Warm air from a lamp leaves the instrument through the top of a small turret, and this cap covers the opening. It is in plain view.

The turret's top is flat, about 115 mm square, and slopes 7.5 degrees down toward the back. Measured from its centre, y toward the back, the flue's mouth is 80 wide and 62 deep, centred at y -4. Two holes at y -43 and 39, on the centre line, pass 2.9 mm tapping screws from below; they reach 9 mm above the surface. About 22 m³ of air an hour comes out, at some 60 °C. An 8 mm pencil must not drop in. 300 a year, and there is little money for moulds.

Three hundred small covers don't pay for a steel mould, so the cap is cast in polyurethane and painted. I shape it to leave a simple two-part mould with no slides: the sides lean inward from 110 mm square at the rim to 100 x 92 at the top, and every opening runs straight up or breaks out at the rim.

Seven slots, 72 x 4 mm, cross the roof. They give about 1,990 mm², so the air leaves at 22/3600/0.00199 = 3.1 m/s. Low arches in the two side rims let more out if something is laid on top. Both kinds of opening are too narrow for the pencil.

The roof is 3 mm thick and the cap 13.5 high. Two 8 mm bosses stand outside the row of slots, with 2.4 mm holes 9.5 deep for the screws, so no fastener shows from above.

The model, in CadQuery:

```python
"""Vent cap."""

import cadquery as cq

CAP_SCREWS = [(0, y) for y in (-43, 39)]


def shell_body(inset):
    base = (
        cq.Sketch()
        .rect(110 - 2.4 * inset, 110 - 2.4 * inset)
        .vertices()
        .fillet(5 - inset)
    )
    top = (
        cq.Sketch()
        .rect(100 - 1.6 * inset, 92 - inset)
        .vertices()
        .fillet(5 - inset)
    )
    return (
        cq.Workplane("XY")
        .placeSketch(base, top.moved(cq.Location(cq.Vector(0, -4, 13.5 - inset))))
        .loft()
    )


cap = shell_body(0).cut(shell_body(3))

# side vents
side_vents = (
    cq.Workplane("YZ")
    .moveTo(-44, 0)
    .spline([(-10, 4.5), (22, 6), (42, 0)], includeCurrent=True)
    .close()
    .extrude(60, both=True)
)

# top vents
top_vents = (
    cq.Workplane("XY", origin=(0, -2, 5))
    .rarray(1, 9, 1, 7)
    .slot2D(72, 4)
    .extrude(10)
)

posts = cq.Workplane("XY").pushPoints(CAP_SCREWS).circle(8 / 2).extrude(11.5)
screw_holes = cq.Workplane("XY").pushPoints(CAP_SCREWS).circle(2.4 / 2).extrude(9.5)

result = cap.cut(side_vents).cut(top_vents).union(posts).cut(screw_holes)
```
